Each rotor of a toy-sized quadcopter turns on a short vertical shaft, driven by a gear between two plain bearings. 800,000 are needed a year. Heights are from the closed floor under the lower bearing.

- Bearings: 2.03 mm bore, at 0 to 2.5 mm and 7.5 to 10 mm.
- Plastic gear: 2.08 mm bore, 2.65 to 7.5 mm. It is pressed on for good from the lower end and must not slip.
- Plastic rotor hub: 1.58 mm bore, 11.3 to 14.4 mm, pressed on from above after the shaft is in its bearings. Its lowest 0.3 mm widens at 45° to a mouth of 2.18 mm. It needs a stop that holds its lower end at 11.3 mm, for the housing around the upper bearing reaches up to 11 mm. At 14.4 mm the bore narrows to a 1.1 mm screw hole, in which a screw tip comes down to 14.95 mm.
- The rotor can drop by 0.15 mm when it stands still, and must not rub on the floor.
- Torque 5 mN m at most, lift 0.6 N, up to 9,500 rpm.
- Damp air and no maintenance.

At 800,000 a year the shaft is headed from drawn stainless wire, not turned. One blow reduces the upper end to 1.6 mm and chamfers both tips. The step it leaves is the hub's stop: a 45° cone from 2 mm at 11.4 mm to 1.6 mm at 11.6 mm, on which the hub's mouth seats. This holds the hub's lower end at 11.3 mm and, after a drop of 0.15 mm, it clears the housing by 0.15 mm. A cone that is already down to 1.6 mm at 11.3 mm would lie inside the hub's mouth and miss it. Only the edge of the hub's 1.1 mm screw hole would then stop the hub, where it meets the shaft's upper chamfer at 14.35 mm. That is 0.05 mm too low: the hub's lower end would come to 11.25 mm and, after the same drop, clear the housing by only 0.1 mm. A sharp plastic edge on a 45° chamfer can also yield under the press and let the hub down further.

Knurls under the gear and under the hub carry the torque into plastic. The gear's seat, 4 mm long, is raised to 2.1 mm, so it bites in the 2.08 mm bore. It ends 0.5 mm short of each bearing. Both journals are then ground to 2 mm, h6, which leaves 0.03 mm of running play.

The thin end takes the full torque at 16 × 5/(π × 1.6³) = 6 MPa, so size follows from the bores and not from strength.

The foot stands 0.2 mm above the floor. After a drop of 0.15 mm it still clears it by 0.05 mm. Overall length is 14.2 mm.

The part in FreeCAD (millimetres):

```python
"""Rotor shaft. Knurled under the gear and under the hub, with both journals ground to h6.

z = 0 lies 9.4 mm above the floor under the lower bearing.
"""

import FreeCAD as App
import Part
from FreeCAD import Vector

ARM_DEPTH = 9.4
SHAFT_D, SHAFT_END_D, SHAFT_FOOT, SHAFT_SHOULDER, SHAFT_TOP = 2, 1.6, -9.2, 1.9, 5
BUSH_L = 2.5
UPPER_BUSH_Z, LOWER_BUSH_Z = -1.9, -ARM_DEPTH
GEAR_SEAT_D, GEAR_SEAT_GAP = 2.1, 0.5  # the shaft between its ground journals, and how far that stays from each bush
GEAR_SEAT_Z = (LOWER_BUSH_Z + BUSH_L + GEAR_SEAT_GAP, UPPER_BUSH_Z - GEAR_SEAT_GAP)


def turned(profile):
    """A profile (radius, height) revolved about the z axis."""
    points = [Vector(r, 0, z) for r, z in profile]
    face = Part.Face(Part.makePolygon(points + points[:1]))
    return face.revolve(Vector(0, 0, 0), Vector(0, 0, 1), 360)


def shaft_profile(journal_d):
    r, end = journal_d / 2, SHAFT_END_D / 2
    # the hub's lower end stands at SHAFT_SHOULDER; its mouth seats on the 45 degree cone just above
    return [(0, SHAFT_FOOT), (r - 0.3, SHAFT_FOOT), (r, SHAFT_FOOT + 0.3), (r, SHAFT_SHOULDER + 0.1), (end, SHAFT_SHOULDER + 0.3), (end, SHAFT_TOP - 0.3),
            (end - 0.3, SHAFT_TOP), (0, SHAFT_TOP)]


shaft = turned(shaft_profile(SHAFT_D))
gear_seat = Part.makeCylinder(GEAR_SEAT_D / 2, GEAR_SEAT_Z[1] - GEAR_SEAT_Z[0], Vector(0, 0, GEAR_SEAT_Z[0]))

result = shaft.fuse(gear_seat).removeSplitter()
Part.show(result)
```
